Our cassette robot has a horizontal arm, a 38 mm square stainless tube, that sticks out from a vertical slide. Design the end plate by which the arm is mounted on the slide and can be taken off again.

The slide's face is flat. Round the arm's axis it has four M6 threads, 50 mm apart across and 58 mm apart in height, for cap screws with 10 mm heads. The slide's upper edge is 40 mm above the axis. Sunk guide screws begin 44 mm to left and right, others 63 mm below; all of them must stay within reach of a key.

Cassette, fork and mast come to about 7 kg, 430 mm in front of the slide. Tilt at the plate shows up at the wafers, so it should be stiff. The room is clean and dry. Production is 12 machines a year with one arm each.

About 70 N at 430 mm put 30 N m on this joint. I cut the plate by laser from 9.53 mm 304, which can be welded to the stainless arm, and drill the four screw holes to 6.6 mm.

It is 68 mm wide and 76 mm high. That puts 9 mm of plate outside each screw's centre, stays 2 mm under the slide's upper edge, and leaves the guide screws 10 mm away at each side. The screws lie diagonally off the tube's corners, with over 6 mm between head and tube for the weld.

If the plate tips about its lower edge, the two upper screws pull with 30,000 / 67 = 450 N. They lie 10 mm above the tube, so the plate bends with 450 × 10 / (68 × 9.53² / 6) = 4.4 MPa. The thickness is for stiffness: tilt here grows over 430 mm. The middle has a 12 mm hole.

CAD program (build123d, mm):

```python
"""Arm flange."""

from build123d import *

FOOT_T = 9.53
CLEAR = {3: 3.4, 4: 4.5, 5: 5.5, 6: 6.6, 10: 11}
ARM_FLANGE = 76
ARM_HOLES = 58
CUT = Mode.SUBTRACT


def ends(size):
    """A span as its two ends; a plain number is a length about zero."""
    return sorted(size) if isinstance(size, tuple) else (-size / 2, size / 2)


def row(pitch, count, middle=0):
    return [middle + pitch * (k - (count - 1) / 2) for k in range(count)]


def grid(across, up, nx=2, ny=2, at=(0, 0)):
    return [(x, y) for x in row(across, nx, at[0]) for y in row(up, ny, at[1])]


def block(x, y, z, r=0, mode=Mode.ADD):
    """A rectangle with corners of radius r, extruded along z."""
    (x0, x1), (y0, y1), (z0, z1) = ends(x), ends(y), ends(z)
    with BuildSketch(Plane.XY.offset(z0)) as outline:
        with Locations(((x0 + x1) / 2, (y0 + y1) / 2)):
            RectangleRounded(x1 - x0, y1 - y0, r) if r else Rectangle(x1 - x0, y1 - y0)
    extrude(outline.sketch, z1 - z0, mode=mode)


def rounds(d, span, at=((0, 0),), plane=Plane.XY, mode=Mode.ADD):
    """Circles on a plane, extruded over a span of its normal."""
    low, high = ends(span)
    with BuildSketch(plane.offset(low)) as circles:
        with Locations(*at):
            Circle(d / 2)
    extrude(circles.sketch, high - low, mode=mode)


def holes(d, span, at=((0, 0),), plane=Plane.XY):
    rounds(d, span, at, plane, CUT)


w = ARM_FLANGE - 8
h = ARM_FLANGE
t = FOOT_T
r = 4
drilled = [(CLEAR[6], grid(ARM_HOLES - 8, ARM_HOLES)), (12, [(0, 0)])]
opening = None

with BuildPart() as part:
    block(w, h, (0, t), r)
    if opening:
        block(opening[0], opening[1], (0, t), opening[2], CUT)
    for d, at in drilled:
        holes(d, (0, t), at)

result = part.part
```
